Please design the shaft that joins gear wheel and propeller on a toy quadcopter's rotor. Set z = 0 at the wheel's lower face, with the propeller upward; all in mm. The plastic wheel is 4.6 long, has a 2.65 bore and must neither slip nor pass down off the shaft. A 0.2 washer lies on it. Two bronze bushes of 2.5 bore sit at z 4.8 to 7.8 and 21.2 to 24.2. The propeller's hub stands from z 27.9 to 45.5, and a loose spacer of 2.5 bore sits under it from z 24.5, so that the shaft can drop by only 0.3. Owners change the propeller with a small screwdriver, and its M1.4 × 4 screw seats at z 37.1. Below the wheel 1.4 is free. The shaft turns at up to 5,500 rpm, lifts 0.54 N and carries 25 mN·m when a blade is caught. A hand may push the hub's top sideways with 10 N. It works in open, dry air, and we need 800,000 a year.

A head that carries the wheel, on a thin pin in these numbers, is a cold-heading job. I use bolt steel, hardened, ground on the journal and nickel plated.

The head is 4 across and 0.8 thick, which leaves 0.6 below it. Above it a knurled seat of 2.7 × 4.2 drives the wheel. The journal is 2.47, for 0.03 of play in the bushes.

The sideways push acts 21.3 above the upper bush: 10 × 21.3 = 213 N·mm on a section modulus of 1.48 mm³ gives 144 MPa, well within hardened steel.

The top 5.5 has four flats, 2.0 across, so the propeller slips on by hand and is driven without relying on the screw. An M1.4 thread 4.5 deep takes that screw, and the end at z 37.1 is its seat.

The model, in build123d:

```python
"""Rotor shaft. Hardened and ground. A knurl drives it from the wheel and its square drives the propeller; z = 0 is the face of its head, on which the wheel lies. The knurl isn't drawn."""

from math import radians, tan
from build123d import *

DRAFT = 1.0
BORE_DRAFT = 0.6  # degrees, like DRAFT; no face of this shaft has either
WHEEL_Z = 10.4  # this and SHAFT_TOP_Z count from the craft's floor; their difference is the shaft's length above its head
SHAFT_D = 2.47
SHAFT_TOP_Z = 47.5
SHAFT_HEAD_D = 4
SHAFT_HEAD_H = 0.8
SHAFT_SEAT_D, SHAFT_SEAT_L = 2.7, 4.2  # as headed, then knurled for the wheel to 2.8 over the crests; the rest is ground
SQUARE_AF = 2
SQUARE_L = 5.5
SHAFT_THREAD, SHAFT_PITCH, SHAFT_THREAD_L, SHAFT_DRILL_L = 1.4, 0.3, 4.5, 5.2


def lean(height, draft=DRAFT):
    return abs(height) * tan(radians(draft))


def inset(points, by):
    """An anticlockwise outline, moved inward."""
    moved = []
    for before, here, after in zip([points[-1], *points[:-1]], points, [*points[1:], points[0]]):
        a, b = (Vector(*here) - Vector(*before)).normalized(), (Vector(*after) - Vector(*here)).normalized()
        k = by / (1 + a.dot(b))
        moved.append((here[0] - k * (a.Y + b.Y), here[1] + k * (a.X + b.X)))
    return moved


def oblong(x0, x1, y0, y1):
    (x0, x1), (y0, y1) = sorted((x0, x1)), sorted((y0, y1))
    return [(x0, y0), (x1, y0), (x1, y1), (x0, y1)]


def wire_at(points, z, radius=0, count=None):
    """With a count, only so many corners are rounded, the foremost first."""
    wire = Wire.make_polygon([(x, y, z) for x, y in points])
    return Face(wire).fillet_2d(radius, wire.vertices().sort_by(Axis.Y)[:count]).outer_wire() if radius else wire


def stack(*levels):
    """A faceted solid through outlines (z, points), (z, points, corner radius) or (z, points, corner radius, count)."""
    return Solid.make_loft([wire_at(points, z, *radius) for z, points, *radius in sorted(levels, key=lambda level: level[0])], ruled=True)


def prism(points, z0, z1, draft=BORE_DRAFT, radius=0):
    """An outline drawn from z0 to z1, narrowing by its draft."""
    by = lean(z1 - z0, draft)
    return stack((z0, points, radius), (z1, inset(points, by), radius and radius - by))


def peg(at, d, z0, z1, draft=BORE_DRAFT):
    """A round boss or core pin of diameter d at z0, narrowing towards z1."""
    plane = Plane((*at, z0), x_dir=(1, 0, 0), z_dir=(0, 0, 1 if z1 > z0 else -1))
    return Solid.make_cone(d / 2, d / 2 - lean(z1 - z0, draft), abs(z1 - z0), plane) if draft else Solid.make_cylinder(d / 2, abs(z1 - z0), plane)


def pointed(at, d, z0, z1, point=0.3, draft=0):
    """A peg whose end has a lead-in; with a negative point, a hole whose mouth at z1 has one."""
    way = 1 if z1 > z0 else -1
    r = d / 2 - lean(z1 - z0, draft)
    profile = [(0, 0, z0), (d / 2, 0, z0), (r, 0, z1 - way * abs(point)), (r - point, 0, z1), (0, 0, z1)]
    return Solid.revolve(Face(Wire.make_polygon(profile)), 360, Axis.Z).moved(Location((*at, 0)))


SHAFT_L = SHAFT_TOP_Z - WHEEL_Z


def shaft_profile(d=SHAFT_D):
    """Half its section, with a journal of d."""
    head, seat = SHAFT_HEAD_D / 2, SHAFT_SEAT_D / 2
    step = [(seat, SHAFT_SEAT_L), (d / 2, SHAFT_SEAT_L)] if d < SHAFT_SEAT_D else []
    return [(0, -SHAFT_HEAD_H), (head - 0.3, -SHAFT_HEAD_H), (head, 0.3 - SHAFT_HEAD_H), (head, 0), (seat, 0), *step, (d / 2, SHAFT_L - 0.3 - (d - SHAFT_D)), (SHAFT_D / 2 - 0.15, SHAFT_L), (0, SHAFT_L)]


def outside_square(across, z0, z1):
    """What lies outside a square of that width."""
    return peg((0, 0), 2 * SHAFT_D, z0, z1, 0).cut(prism(oblong(-across / 2, across / 2, -across / 2, across / 2), z0, z1, 0))


with BuildPart() as shaft:
    with BuildSketch(Plane.XZ):
        Polygon(*shaft_profile(), align=None)
    revolve(axis=Axis.Z)
    add(outside_square(SQUARE_AF, SHAFT_L - SQUARE_L, SHAFT_L), mode=Mode.SUBTRACT)
    add([peg((0, 0), SHAFT_THREAD, SHAFT_L, SHAFT_L - SHAFT_THREAD_L, 0), pointed((0, 0), SHAFT_THREAD - SHAFT_PITCH, SHAFT_L, SHAFT_L - SHAFT_DRILL_L - 0.3, 0.3)], mode=Mode.SUBTRACT)

result = shaft.part
```
